A press brake's ram is guided at each end by bronze liners that slide on an upright rail. The rail is what we need.

Datum: the rail's middle; z up.

- Upright: a milled slot, 50.04 mm wide and 3 deep, from the upright's lower edge at z −190 up to z 222, with M16 threads, 20 deep, at z ±50 and ±150.
- Liners: 42 mm wide and 200 long, on three sides. Front and rear ones are 50.1 mm apart; the side one is 50.05 from the upright's surface.
- Travel: liners and wipers sweep from z −207 to 167.
- Load: off-centre bending tips the ram fore and aft with up to 11 kN m at one rail.
- Mill scale and dust, weekly grease, 2 million strokes.
- Bolt heads are 16 mm high and 24 wide.

Two per machine make 600 a year.

The liners leave 0.05 mm a face, so the rail stands 50 mm square out of the upright. With 3 mm more in the slot, its section is 53 x 50 mm. The slot's flanks locate it and take the fore-and-aft forces. The bolts couldn't, as their 17.5 mm holes leave them play.

Tipping loads the liners' ends with 6 x 11,000,000 / (42 x 200²) = 39 N/mm2. With scale in the grease, soft steel would soon be scored at that pressure. I use C45, sawn from bar and milled, with the sliding part induction-hardened to 54 HRC. Hardening can bend the rail by more than the liners' 0.05 mm, so its long faces are milled 0.3 mm oversize and ground to size afterwards.

A length of 420 mm covers the whole sweep, with 3 mm to spare below and 43 above, so a wiper never drops off the end.

Four M16 bolts go in from the side face, over which a liner passes. Their heads are sunk 20 mm and lie 4 mm under it. The long edges have 1 mm chamfers, so that the rail seats fully in the slot's corners.

The part in FreeCAD (millimetres):

```python
"""Guide rail."""

import FreeCAD as App
import Part
from FreeCAD import Vector

X = Vector(1, 0, 0)
RAIL = 50
RAIL_L = 420
RAIL_SUNK = 3
RAIL_BOLTS = (-150, -50, 50, 150)


def drill(shape, points, way, d, depth):
    return shape.cut([Part.makeCylinder(d / 2, depth, p, way) for p in points])


def counterbore(shape, points, way, d, depth, head, sunk):
    shape = drill(shape, points, way, d, depth)
    return drill(shape, points, way, head, sunk)


def make_guide_rail():
    rail = Part.makeBox(RAIL + RAIL_SUNK, RAIL, RAIL_L, Vector(-RAIL / 2, -RAIL / 2, -RAIL_L / 2))
    rail = rail.makeChamfer(1, [e for e in rail.Edges if abs(e.BoundBox.ZLength - RAIL_L) < 0.01])
    bolts = [Vector(-RAIL / 2, 0, z) for z in RAIL_BOLTS]
    return counterbore(rail, bolts, X, 17.5, RAIL + RAIL_SUNK, 26, 20)


result = make_guide_rail()
Part.show(result)
```
